Inside a robot arm, the cable harness must be gripped at three places so that joint motion never pulls on the plugs. A split rubber sleeve already surrounds the leads: its waist is Ø28.6 and 12.6 mm long, between Ø31 flanges. Hold that sleeve down with its axis 16 mm above two flat seats, whose M3 threads are 50 mm apart, one on each side, and at least 5.5 mm deep. One of the three places faces downwards. The part is reached with a hexagon key through an opened cover, and lives in clean, possibly greasy air. Yearly need: 900.

The sleeve needs a squeeze on its waist and a stop against sliding. A hat-shaped strap gives both. It is 12 mm wide, so it drops between the flanges with 0.3 mm on each side.

Inside, the strap measures 28 mm between its legs and 30 mm from seat to roof. Against a Ø28.6 waist centred at 16 mm, that is a nip of 0.3 mm at each leg, enough to close the sleeve's slit on the leads, while the roof holds it down.

I cut it from 1.5 mm stainless 304 and bend it four times at 1.5 mm inside radius. It needs no coating that the rubber could rub off. The feet reach 62 mm overall and have Ø3.4 holes 50 mm apart. The screw heads then stand about 5 mm clear of the bends, and a key goes straight in, also from below.

CAD program (CadQuery, mm):

```python
"""Harness saddle."""

import cadquery as cq

CLEARANCE = {2: 2.4, 3: 3.4, 4: 4.5, 5: 5.5, 6: 6.6, 8: 9}
SADDLE_T, SADDLE_R, SADDLE_W, SADDLE_SPAN, SADDLE_H, SADDLE_L, SADDLE_SCREWS = 1.5, 1.5, 12, 28, 30, 62, 50  # harness saddle


def both(*points):
    """Points and their mirror images in the x axis."""
    return [(x, side * y) for x, y in points for side in ((1, -1) if y else (1,))]


def make_harness_saddle():
    x, t, r = SADDLE_SPAN / 2, SADDLE_T, SADDLE_R
    half = (
        cq.Workplane("YZ")
        .moveTo(0, SADDLE_H)
        .lineTo(x - r, SADDLE_H)
        .tangentArcPoint((x, SADDLE_H - r), relative=False)
        .lineTo(x, r + t)
        .tangentArcPoint((x + r + t, 0), relative=False)
        .lineTo(SADDLE_L / 2, 0)
        .lineTo(SADDLE_L / 2, t)
        .lineTo(x + t + r, t)
        .tangentArcPoint((x + t, t + r), relative=False)
        .lineTo(x + t, SADDLE_H - r)
        .tangentArcPoint((x - r, SADDLE_H + t), relative=False)
        .lineTo(0, SADDLE_H + t)
        .close()
        .extrude(SADDLE_W / 2, both=True)
    )
    saddle = half.mirror("XZ", union=True)
    holes = (
        cq.Workplane("XY")
        .pushPoints(both((0, SADDLE_SCREWS / 2)))
        .circle(CLEARANCE[3] / 2)
        .extrude(SADDLE_H)
    )
    return saddle.cut(holes)


result = make_harness_saddle()
```
